One shaft drives the two belts of a robot's sliding door, so that both sides rise together. From its middle, 608 bearings (8 mm bore, 7 mm wide) have their inner faces at ±165 mm, belt pulleys of 8 mm bore reach from ±179.3 to ±195 mm with an M3 set screw at ±191.5, and a gearmotor with a hollow 10 mm output grips it with an M4 set screw at +72. It carries 0.4 N m at 150 rpm in short runs indoors, and must draw out toward the motor's side, with that side's bearing, when the motor is changed; 2,000 are needed a year.

The motor's bore sets the middle at 10 mm and the bearings set the ends at 8 mm, so I turn a journal at each end of bright 303 bar. It needs no plating, which would upset the fits.

The middle measures 9.96 mm and slides through the motor. The bearing seats are 7.97 mm: one inner ring is bonded and locates the shaft, the other is a slip fit and lets it go. The pulley seats are 7.96 mm. The shoulders stand at ±164.5, 0.5 mm short of each bearing.

Three flats, 0.5 mm deep, lie in line for the set screws and are milled in one set-up. They also keep burrs from the screws below the surface, so the shaft still draws out.

Strength is ample: 0.4 N m on 7.96 mm gives 4 MPa. Over the 259 mm to the far pulley it twists by about 0.0016 rad, which puts the door out of level by about 0.01 mm.

The model, in CadQuery:

```python
"""Cross shaft. Along x, with flats on top for three set screws."""

import cadquery as cq

SHAFT_D = 10
SHAFT_END = 195
SHAFT_SHOULDER = 164.5
JOURNAL_D = 8
FLAT = 0.5
BEARING_W = 7
BEARING_X = 165
MOTOR_HUB_X = 72

SHAFT_FLATS = [(-SHAFT_END, -SHAFT_END + 7, JOURNAL_D), (MOTOR_HUB_X - 5, MOTOR_HUB_X + 5, SHAFT_D), (SHAFT_END - 7, SHAFT_END, JOURNAL_D)]
SHAFT_PLAY, BEARING_BOND, PULLEY_PLAY = 0.04, 0.03, 0.04
BEARING_SEAT = BEARING_X + BEARING_W + 1


def shaft_half():
    """The outline (r, x) from the middle to one end: shoulder, bearing seat, pulley seat."""
    r, seat, end = (SHAFT_D - SHAFT_PLAY) / 2, (JOURNAL_D - BEARING_BOND) / 2, (JOURNAL_D - PULLEY_PLAY) / 2
    return [(r, SHAFT_SHOULDER - 0.3), (r - 0.3, SHAFT_SHOULDER), (seat, SHAFT_SHOULDER), (seat, BEARING_SEAT), (end, BEARING_SEAT + 0.5), (end, SHAFT_END - 0.5), (end - 0.5, SHAFT_END), (0, SHAFT_END)]


half = [(x, r) for r, x in shaft_half()]
shaft = (
    cq.Workplane("XY")
    .polyline([(-x, r) for x, r in half[::-1]] + half)
    .close()
    .revolve(360, (0, 0, 0), (1, 0, 0))
)
for x0, x1, d in SHAFT_FLATS:
    shaft = shaft.cut(
        cq.Workplane("XY", origin=(x0, 0, d / 2 - FLAT))
        .box(x1 - x0, 2 * d, d, centered=(False, True, False))
    )

result = shaft
```
